This lid closes a 4.9 kg drone battery and carries its folding handle; 600 a year. The case below has a rim of 224 x 124 mm with 14 mm corners and a 1.6 mm wall, 12 mm under the lid's top, and is joined for good. The cells begin 19 mm under the top.

The handle is a U of 8 x 6 mm bar, 102 mm wide. It turns on two 3 mm pins, 24 mm long, at the battery's middle and reaches 98 mm from them. Folded, it must lie below the surface and still be easy to grip, and a snatch may pull it with 100 N. A membrane key of 14 x 0.8 mm with a 2 mm lead and four charge lamps go at the other end. The lid stands in a roof opening of 225.6 x 125.6 mm against a rubber lip, in rain. It must not feed a flame.

I mould the lid in flame-retardant PC-ABS, so that it can be welded to a case of the same plastic. A 2 mm lip with 0.1 mm of play centres it in the rim first. The weld is ultrasonic, and a flat seat round the lip would melt unevenly and could leak or tear. So the seat has a pointed ridge all round, 0.4 mm high and 0.8 mm wide, over the middle of the case's wall. It melts first and lets the lid down onto the rim.

The handle lies in a groove 8.5 mm deep, with its pins 3.8 mm below the surface. The 6 mm bar then ends 0.8 mm under the top. An island fills the middle of the U and stops 16 mm short of the cross bar, which leaves room for fingertips. A small rest carries the bar.

Each pin goes in from the side through a hole drilled 26 mm deep. It passes the outer wall, the handle and the island's wall, so it is held on both sides of the handle. The hole is 0.1 mm wider than the pin, and it opens the groove, where rain stands, to the cells. So each pin is glued in and sealed with epoxy, in the island's hole and round the pin's outer 10 mm; the handle's own hole stays free of it. For that, the island's hole gets its epoxy before the handle is laid in, and the pin's outer 10 mm are coated when only they still stand out. All this follows the weld, which could crack the epoxy.

The walls follow the groove at 2 mm, and the lowest point stays above the cells. At the other end are two ribbed grips, 0.6 mm deep, thin spots for the lamps, and a recess for the key with a 3 mm hole for its lead.

The part in CadQuery (millimetres):

```python
"""Battery lid."""

import cadquery as cq

BOTH = (-1, 1)
DRAFT = 1
WALL = 2
PACK = (224, 124)
PACK_RADIUS = 14
PACK_SKIRT = 12
PACK_WALL = 1.6
WELD_RIDGE = (0.8, 0.4)  # width and height
HANDLE, HANDLE_BAR, HANDLE_T, HANDLE_Z, HANDLE_PIN, HANDLE_HOLE = (98, 102), 8, 6, -3.8, 3, 26
GROOVE_DEPTH = 8.5
GROOVE_BACK = 20
FINGER_GAP = 16
GRIP, GRIP_AT, GRIP_RIBS, GRIP_DEPTH = (56, 36), (-68, 32), 8, 0.6
KEY, KEY_X, KEY_LEAD = (14, 0.8), -46, 3  # switches the battery on


def pad(size, radius, at=(0, 0), grow=0, z=0):
    """A rectangle with round corners, grown all round."""
    outline = cq.Sketch().rect(size[0] + 2 * grow, size[1] + 2 * grow).vertices().fillet(radius + grow)
    return cq.Workplane("XY", origin=(at[0], at[1], z)).placeSketch(outline)


def pack_outline(grow=0):
    """The pack's outline at the foot of the lid's skirt."""
    return pad(PACK, PACK_RADIUS, grow=grow, z=-PACK_SKIRT)


def handle_groove(grow):
    """The sunken way of the handle, round an island."""
    depth = GROOVE_DEPTH + grow
    length, island = HANDLE[0] + GROOVE_BACK + 1, HANDLE[0] - HANDLE_BAR - FINGER_GAP
    groove = pad((length, HANDLE[1] + 2), 2, (length / 2 - GROOVE_BACK, 0), grow).extrude(-depth, taper=DRAFT)
    return groove.cut(
        pad((2 * island, HANDLE[1] - 2 * HANDLE_BAR - 2), 8, grow=-grow, z=-depth).extrude(depth, taper=DRAFT)
    )


def lid_room():
    room = pad(PACK, PACK_RADIUS, grow=-PACK_WALL - 1.5, z=-PACK_SKIRT - 2)
    return room.extrude(PACK_SKIRT + 2 - WALL, taper=DRAFT).cut(handle_groove(WALL))


def lid_moulding():
    lid = (
        pack_outline().extrude(PACK_SKIRT, taper=DRAFT)
        # a ridge over the middle of the case's wall, which melts in the weld
        .union(pack_outline((WELD_RIDGE[0] - PACK_WALL) / 2).extrude(-WELD_RIDGE[1], taper=42))
        .cut(pack_outline(-(WELD_RIDGE[0] + PACK_WALL) / 2).extrude(-WELD_RIDGE[1], taper=-42))
        # lip, inside the case
        .union(pack_outline(-PACK_WALL - 0.1).extrude(-2, taper=DRAFT))
        .cut(lid_room())
        .cut(handle_groove(0))
        # the handle's rest
        .union(
            pad((3, 30), 1, (HANDLE[0] - HANDLE_BAR / 2, 0), z=-GROOVE_DEPTH)
            .extrude(GROOVE_DEPTH + HANDLE_Z - HANDLE_T / 2)
        )
    )
    for side in BOTH:
        lid = lid.cut(
            cq.Workplane("XY", origin=(GRIP_AT[0], side * GRIP_AT[1], 0))
            .rarray(1, GRIP[1] / GRIP_RIBS, 1, GRIP_RIBS)
            .rect(GRIP[0], 2.4)  # ribbed grips
            .extrude(-GRIP_DEPTH)
        )
    lamps = (
        cq.Workplane("XY", origin=(GRIP_AT[0], 0, 0))
        .rarray(7, 1, 4, 1)
        .circle(1.5)  # charge lamps shine through
        .extrude(-GRIP_DEPTH)
    )
    key = cq.Workplane("XY", origin=(KEY_X, 0, 0))
    return (
        lid.cut(lamps)
        .cut(key.circle(KEY[0] / 2 + 0.2).extrude(-GRIP_DEPTH))
        .cut(cq.Workplane("XY", origin=(KEY_X, 0, 0)).circle(KEY_LEAD / 2).extrude(-2 * WALL))
    )


lid = lid_moulding()
for side in BOTH:
    wall = cq.Plane(origin=(0, side * PACK[1] / 2, HANDLE_Z), xDir=(1, 0, 0), normal=(0, side, 0))
    # the pins are sealed into the lid's walls with epoxy
    lid = lid.cut(cq.Workplane(wall).circle(HANDLE_PIN / 2 + 0.05).extrude(-HANDLE_HOLE))

result = lid
```
